Job: press on the inner face of a boat's transom at the end of a clamp screw, without turning on the hull or marking it.

The screw ends in a plain tip, 6 mm across and 8 mm long, beyond a shoulder. A brass washer 12 mm across and 1.6 mm thick lies against the shoulder and pushes the pad. A push-on ring, 12 mm across and 0.9 mm high, bites on the tip and must draw the pad back when the screw is released.

- Push: up to 2.2 kN.
- Neither the steel tip nor the ring may touch the hull.
- The screw's axis is 19 mm below the board's top edge, and the whole pad must bear on the board.
- Wet, salty, never greased.
- 12,000 a year.

The pad must stop as soon as it touches while the screw goes on turning, so it is a loose disc with a 6.2 mm bore on the 6 mm tip, and the slip happens at the brass washer. PA6-GF30 takes the load and doesn't corrode; it is moulded in a plain two-part tool.

At 22 mm across it stays 8 mm below the board's edge. A recess 13 mm across and 3 mm deep hides the ring, leaving 247 mm² on the hull: 2200 / 247 = 9 MPa at the worst.

Thickness follows from the tip. Washer plus pad make 8.6 mm against 8 mm of tip, so the steel stays 0.6 mm below the face. The 4 mm left behind the recess carries the push, and the back tapers to 11 mm, just inside the washer's edge.

The model, in FreeCAD:

```python
"""Clamp pad."""

from math import radians, tan
import FreeCAD as App
import Part
from FreeCAD import Vector

DRAFT = 0.6
PLAY = 0.2  # running and slip fits of moulded pieces
PIN_D = 6
RING_D = 12
PAD_D = 22
PAD_T = 7
PAD_RECESS = 3


def lean(height, angle=DRAFT):
    return height * tan(radians(angle))


r, recess = PAD_D / 2, RING_D / 2 + 0.5
profile = [
    (recess, 0), (r, 0), (r - lean(3, 2), 3), (recess + 1, PAD_T - 1.5), (recess - 1, PAD_T), (PIN_D / 2 + PLAY / 2, PAD_T),
    (PIN_D / 2 + PLAY / 2, PAD_RECESS), (recess - 0.1, PAD_RECESS),
]
points = [Vector(x, 0, z) for x, z in profile]
face = Part.Face(Part.makePolygon(points + points[:1]))
pad = face.revolve(Vector(0, 0, 0), Vector(0, 0, 1), 360)

# round the inner corner of the recess, the third smallest circle
corner = [
    e for e in pad.Edges
    if isinstance(e.Curve, Part.Circle) and abs(e.Curve.Radius - (recess - 0.1)) < 0.001
]
pad = pad.makeFillet(0.5, corner)

result = pad
Part.show(result)
```
